Please design one axle for three places in a breaker's spring mechanism, 3,000 a year in all. It spans two steel plates, each 3.04 mm thick with a 12 mm hole, and must hold their inner faces 88 mm apart.

- Front: drive levers, a latch and sleeves with 16 mm bores swing on it by up to 27°. They fill the width with only tenths of a millimetre of play. The pivot of an indicator flag screws into one end with an M6 thread.
- Rear: it anchors the closing spring's guide, 16 mm bore, with 1.9 kN at mid-span.
- Top: it is a bare stop for a pair of cranks after a severe fault.

The front place sets the strength. At a fault's peak the latch, 7.94 mm wide at mid-span, takes an estimated 6.9 kN from the toggle and 4.6 kN from its rollers, nearly in line. That is 11.5 kN on the axle, still to be tested. The mechanism is greased and indoors.

With 11.5 kN in the middle of a span of about 91 mm, bending decides the material. If the ends are taken as free to tilt, the moment is 250 N m, and on a 15.94 mm section that gives 630 MPa. C45 would yield, so the axle is turned from 42CrMo4, quenched and tempered to a yield strength of at least 750 MPa, 1.19 times that stress. Annealed bar would yield too.

The body is 15.94 mm in diameter, 0.06 mm under the 16 mm bores that swing on it. It is exactly 88 mm long between shoulders. The plates tighten against these shoulders and not against the levers and sleeves, which keep their play.

At each end an 11.97 mm spigot fits the plate's 12 mm hole and carries the load, so no screw is sheared. The spigot stops 0.1 mm short of the plate's outer face; a washer therefore clamps the plate and not the spigot. Both ends are tapped M6, 12 mm deep. This takes the end screws and, at the front, the flag's pivot, so one part does for all three places.

The model, in build123d:

```python
"""Axle. Two carry the levers and the spring's guide; the third is a stop for the cranks."""

from build123d import *

SHEET = 3.04
RUN = 0.06
SNUG = 0.03
BREAK = 0.3
ZERO = Vector(0, 0)
PLATE_X = 44
PLATE_OUT = PLATE_X + SHEET
AXLE_D = 16
SPIGOT_D = 12


def side(x=0):
    return Plane.YZ.offset(x)


def discs(plane, d, *centres):
    with BuildSketch(plane) as sketch:
        with Locations(*(centres or [ZERO])):
            Circle(d / 2)
    return sketch.sketch


def outline(plane, *corners):
    """A polygon; a third number rounds that corner."""
    corners = [Vector(corner) for corner in corners]
    points = [Vector(corner.X, corner.Y) for corner in corners]
    anticlockwise = sum(a.cross(b).Z for a, b in zip(points, points[1:] + points[:1])) > 0
    with BuildSketch(plane) as sketch:
        Polygon(*(points if anticlockwise else points[::-1]), align=None)
        for point, corner in zip(points, corners):
            if corner.Z:
                fillet(sketch.vertices().sort_by_distance(point)[0], corner.Z)
    return sketch.sketch


def cut(sketch, amount):
    extrude(sketch, amount, mode=Mode.SUBTRACT)


def lathe(start, *steps, bore=0, axis=Axis.X):
    """Round work from start along the axis, by steps of (diameter, where it ends); both ends are chamfered."""
    points = [(at, d / 2) for (d, end), begin in zip(steps, [start, *(end for _, end in steps)]) for at in (begin, end)]
    (a, ra), (b, rb), r = points[0], points[-1], bore / 2
    inside = [(b, r + BREAK), (b - BREAK, r), (a + BREAK, r), (a, r + BREAK)] if bore else [(b, 0), (a, 0)]
    plane = Plane(ZERO, x_dir=axis.direction, z_dir=(1, 0, 0) if axis.direction.Z else (0, 0, 1))
    revolve(outline(plane, (a, ra - BREAK), (a + BREAK, ra), *points[1:-1], (b - BREAK, rb), (b, rb - BREAK), *inside), axis)


def round_piece(start, *steps, bore=0, axis=Axis.X):
    with BuildPart() as part:
        lathe(start, *steps, bore=bore, axis=axis)
    return part.part


def tapped_ends(shaft, ends):
    with BuildPart() as part:
        add(shaft)
        cut(discs(side(ends[0]), 6), 12)
        cut(discs(side(ends[1]), 6), -12)
    return part.part


d = AXLE_D
spigot_d = SPIGOT_D

end = PLATE_OUT - 0.1

result = tapped_ends(round_piece(-end, (spigot_d - SNUG, -PLATE_X), (d - RUN, PLATE_X), (spigot_d - SNUG, end)), (-end, end))
```
